- One of two blades on a small drone's rotor, which turns anticlockwise seen from above. Spin must be able to swing it open, and a knock to swing it aside.
- Datum: the blade's pivot, at its seat on the motor; sizes in mm.
- The pivot is a screw shoulder 2.4 across and 2.2 long under a 4.0 head, 5.5 from the rotor axis. The other blade's pivot is opposite.
- A hub 4.8 across on the rotor axis stands 0.5 above the seat.
- Speed: 8,100 rpm in hover, 11,300 at most.
- Lift: 0.23 N a blade in hover, 0.45 N at most.
- Folded, another arm passes 8 above the seat, and the case leaves 65 from the rotor axis.
- Dry air, 0 to 40 °C.
- 240,000 a year.

A blade that hits furniture should bend before it breaks, so I choose PA6, injection moulded.

The root is a 5.8 mm eye with a 2.6 mm hole. It clears the hub by 0.2 mm. At 2.0 mm thick it has 0.2 mm of end play under the screw head, so it swings freely.

The blade reaches 57.5 mm from the rotor axis, inside the 65 mm. The chord is widest, 14 mm, at 20 mm from the pivot and narrows to 4.4 mm at the tip. The pitch falls from 19° to 9° over that length, because the outer part moves faster. The highest edge is about 5.3 mm above the seat, under the 8 mm limit.

The largest force is the blade's own pull. About 0.6 g at 29 mm radius and 1,183 rad/s gives 24 N, or 4 MPa across the eye's 6.4 mm² beside the hole. Lift bends that section with about 0.45 N x 35 mm = 16 N·mm, or 7 MPa. PA6 carries both easily, and both fall outward, so thickness drops from 1.8 mm at the root to 0.8 mm at the tip, with edges kept 0.6 mm thick or more so that they fill.

The part in CadQuery (millimetres):

```python
"""Blade CCW. Hand 1 turns anticlockwise seen from above."""

import math
import cadquery as cq

FIT = 0.2
BLADE_EYE = 2.9
BLADE_ROOT = 2.0
BLADE = [(1.5, 4.4, 0, 0, 1.8, 1.0), (7, 6.4, 0, 5, 1.6, 1.3), (13, 11, -0.4, 18, 1.3, 2.1), (20, 14, -0.8, 19, 1.1, 2.5), (28, 13.8, -0.8, 16, 1.0, 2.6),
         (36, 12.2, -0.6, 13, 0.95, 2.6), (43, 10.2, -0.6, 11, 0.9, 2.6), (48.5, 7.8, -0.9, 10, 0.85, 2.6), (52, 4.4, -1.6, 9, 0.8, 2.6)]
BLADE_LAND, BLADE_CAMBER = 0.6, 0.045
SHOULDER = 2.4


def tan(angle):
    return math.tan(math.radians(angle))


def blade_line(row, y):
    """Height of the blade's chord line."""
    return row[5] + (y - row[2]) * tan(row[3])


def blade_camber(row):
    return BLADE_CAMBER * row[1] * min(row[3] / 10, 1)


hand = 1

sections = []
for row in BLADE:
    x, chord, sweep, _, thick, _ = row
    trail, lead, camber = sweep - chord / 2, sweep + chord / 2, blade_camber(row)
    at = lambda y, up: cq.Vector(x, y, blade_line(row, y) + up)
    land = max(BLADE_LAND, thick - 0.6) / 2
    sections.append(cq.Wire.assembleEdges([
        cq.Edge.makeBezier([at(trail, land), at(sweep, 2 * (camber + thick / 2) - land), at(lead, land)]),
        cq.Edge.makeLine(at(lead, land), at(lead, -land)),
        cq.Edge.makeBezier([at(lead, -land), at(sweep, 2 * (camber - thick / 2) + land), at(trail, -land)]),
        cq.Edge.makeLine(at(trail, -land), at(trail, land)),
    ]))

eye = cq.Workplane("XY").circle(BLADE_EYE).extrude(BLADE_ROOT)
shaft = cq.Workplane("XY", origin=(0, 0, -1)).circle((SHOULDER + FIT) / 2).extrude(4)
part = cq.Workplane(obj=cq.Solid.makeLoft(sections)).union(eye).cut(shaft)
if hand < 0:
    part = part.mirror("XZ")

result = part
```
